A robot's thin front shell must stand in its place on an aluminium deck, yet lift off upward once its upper screws are out. This piece joins the shell's lower edge to the deck.

- Deck: 4.76 mm thick, with two 6.8 mm holes 100 mm apart, 193 mm ahead of the drive axle. Its front edge is curved too, 207 mm ahead of the axle in the middle and 205 mm at 62 mm to either side. Nothing may stick out below it.
- Shell: its inside is gently curved, about 217 mm ahead of the axle in the middle and 215 mm at 62 mm to either side. It leans slightly to the rear with height.
- Stay within 70 mm of the middle, and 40 mm above the deck. Farther out, floor sensors look down through openings in the deck.
- Stay at least 185 mm ahead of the axle. A laser scanner's bracket stands on the deck behind that, from 183 mm.
- Load: up to 106 N fore and aft. A harder push rolls the robot away against its brakes.
- The shell varies by some tenths from piece to piece.
- Yearly need: 200.

The piece meets a flat deck below and a doubly curved shell in front. Sintered PA12 gives both without a tool.

A sole 5 mm thick and 124 mm wide rests on the deck with its rear 18 to 20 mm, and reaches out past the deck's edge to the shell. At its front a tongue rises to 32 mm, shaped to the shell's inside with 0.2 mm for adhesive. It is about 7 to 10 mm thick, since its back is flat and its front follows the curve. The adhesive line takes up what the shell is out.

Two pegs of 6 mm point down into the deck. With 106 N shared between them, each sees 53 N on 28 mm², about 2 MPa. They are 4.5 mm long, so they end inside the 4.76 mm deck. In the 6.8 mm holes they have 0.4 mm of play all round, and a 1 mm chamfer finds the hole when the shell is lowered.

The model, in CadQuery:

```python
"""Chest foot. x runs across, the robot faces -y, and the origin lies on the floor under the drive axle."""

import math
import cadquery as cq

WALL = 3
BOND = 0.2
BULGE = 0.094  # how far the corners of a section stand out beyond an ellipse
TORSO_Z = 276
TORSO = [
    (230, 253, -212, 223), (276, 250, -212, 220), (400, 238, -206, 212), (480, 227, -191, 206),
    (610, 211, -148, 196), (720, 199, -105, 188), (790, 191, -75, 182), (930, 175, -16, 170)]
STRIPE = [  # z, angles from the front of the chest's crease, its edge and the side shell's edge, how far the chest stands proud
    (230, 17, 25, 29.5, 8), (276, 27, 35, 39.5, 8), (320, 35.5, 43.5, 48, 8), (370, 46, 53, 57.5, 7), (420, 55, 61, 65.5, 4),
    (480, 61, 64.5, 69, 1), (560, 62, 65.5, 70, 1), (650, 60.5, 64, 68.5, 1), (740, 57.5, 61, 65.5, 1), (830, 55, 58.5, 63, 1), (930, 53.5, 57, 61.5, 1)]
PLATE_T = 4.76
DECK_Z = TORSO_Z
DECK_TOP = DECK_Z + PLATE_T
CLEAT_EAR = 5
PEG_D = 6
PEG_L = 4.5
CHEST_PEGS = [(-50, -193), (50, -193)]


def row_at(rows, z):
    """The sizes at height z, on a smooth curve through the rows."""
    k = min(max(sum(r[0] <= z for r in rows) - 1, 0), len(rows) - 2)
    before, a, b, after = rows[max(k - 1, 0)], rows[k], rows[k + 1], rows[min(k + 2, len(rows) - 1)]
    step = b[0] - a[0]
    t = (z - a[0]) / step
    return [(1 + 2 * t) * (1 - t) ** 2 * a[i] + t * t * (3 - 2 * t) * b[i]
            + step * t * (1 - t) * ((1 - t) * (b[i] - before[i]) / (b[0] - before[0]) - t * (after[i] - a[i]) / (after[0] - a[0])) for i in range(1, len(a))]


def skin_point(rows, turn, z):
    """The skin at height z, turn degrees round from the front."""
    half, front, rear = row_at(rows, z)
    t = math.radians(turn)
    full = 1 + BULGE * math.sin(2 * t) ** 2
    return cq.Vector(half * full * math.sin(t), (front + rear) / 2 - (rear - front) / 2 * full * math.cos(t), z)


def skin_plane(rows, turn, z):
    """The plane that touches the skin there: x level, z outward."""
    along = skin_point(rows, turn + 0.1, z) - skin_point(rows, turn - 0.1, z)
    return cq.Plane(skin_point(rows, turn, z), along, along.cross(skin_point(rows, turn, z + 1) - skin_point(rows, turn, z - 1)))


def under_skin(rows, turn, z, depth):
    """The point at height z that lies depth under the skin."""
    plane = skin_plane(rows, turn, z)
    level = cq.Vector(plane.zDir.x, plane.zDir.y, 0)
    return plane.origin - level * (depth / level.dot(level))


def steps(first, last, count):
    return [first + (last - first) * k / count for k in range(count + 1)]


def chest_point(turn, z, depth=0):
    return under_skin(TORSO, turn, z, depth - row_at(STRIPE, z)[3])


def chest_body(depth):
    """The chest as a solid: a proud front, a facet down to each stripe, and drafted flanks that are trimmed off."""
    sections = []
    for z in steps(STRIPE[0][0], 860, 21):
        crease, edge, _, _ = row_at(STRIPE, z)
        front = [chest_point(t, z, depth) for t in steps(-crease, crease, 12)]
        brink = under_skin(TORSO, edge, z, depth)
        brink = brink + (brink - front[-1]).normalized() * 14
        heel_y = 60 + depth
        heel = cq.Vector(brink.x + (heel_y - brink.y) * math.tan(math.radians(5)), heel_y, z)
        corners = [front[-1], brink, heel, *(cq.Vector(-p.x, p.y, z) for p in (heel, brink)), front[0]]
        sections.append(cq.Wire.assembleEdges([
            cq.Edge.makeSpline(front, parameters=list(range(13))),
            *(cq.Edge.makeLine(a, b) for a, b in zip(corners, corners[1:]))]))
    return cq.Workplane(obj=cq.Solid.makeLoft(sections))


def box(low, high):
    """A box from corner to corner."""
    return cq.Workplane("XY", origin=low).box(*(b - a for a, b in zip(low, high)), centered=False)


foot = (
    chest_body(WALL + BOND)
    .intersect(box((-62, -250, DECK_TOP), (62, CHEST_PEGS[0][1] + 6, DECK_TOP + 32)))
    .cut(box((-70, -207, DECK_TOP + CLEAT_EAR), (70, -150, DECK_TOP + 40)))
)

pegs = (
    cq.Workplane("XY", origin=(0, 0, DECK_TOP))
    .pushPoints(CHEST_PEGS)
    .circle(PEG_D / 2)
    .extrude(-PEG_L)
    .faces("<Z")
    .edges()
    .chamfer(1)
)

result = foot.union(pegs)
```
